A small vertical actuator needs a soft stop at each end of its travel, two per machine and 120 a year, and finds its home position against the upper one at every start, with about 50 N; its motor can push with about 180 N at most, at standstill on the 0.8 A that its board allows. Both stops sit in an 18 mm bore round the middle line, on flat metal faces, and have 2 mm between that face and the moving part at the end of its stroke, half of which should stay free. At the top a ball nut of 15 mm diameter arrives, at the bottom the 17.6 mm head of a rod whose 12 mm shank runs through the stop, and grease from the screw reaches both.

One flat washer can serve both ends, so I size it for the tighter demands of each. The hole is 12.5 mm, to clear the 12 mm shank. The outside is 17.2 mm, which leaves 0.4 mm all round in the bore for the rubber to spread when squeezed. It is 1 mm thick and leaves the other 1 mm free.

The nut touches the smaller area, from 12.5 to 15 mm diameter: 54 mm². Homing with 50 N presses it with 0.9 MPa, and the motor's full 180 N with 3.3 MPa.

The material is NBR, because it stands grease. The washers are laser-cut from sheet, which needs no tool for so few. There is no room for a screw or a groove in 1 mm, so each is glued to its flat face.

The model, in FreeCAD:

```python
"""Z buffer."""

import FreeCAD as App
import Part
from FreeCAD import Vector

Z_BORE = 18
BUFFER_T = 1
ROD_D = 12


def ring(bore, outside, length):
    sleeve = Part.makeCylinder(outside / 2, length)
    return sleeve.cut(Part.makeCylinder(bore / 2, length))


BUFFER = (ROD_D + 0.5, Z_BORE - 0.8, BUFFER_T)

result = ring(*BUFFER)
Part.show(result)
```
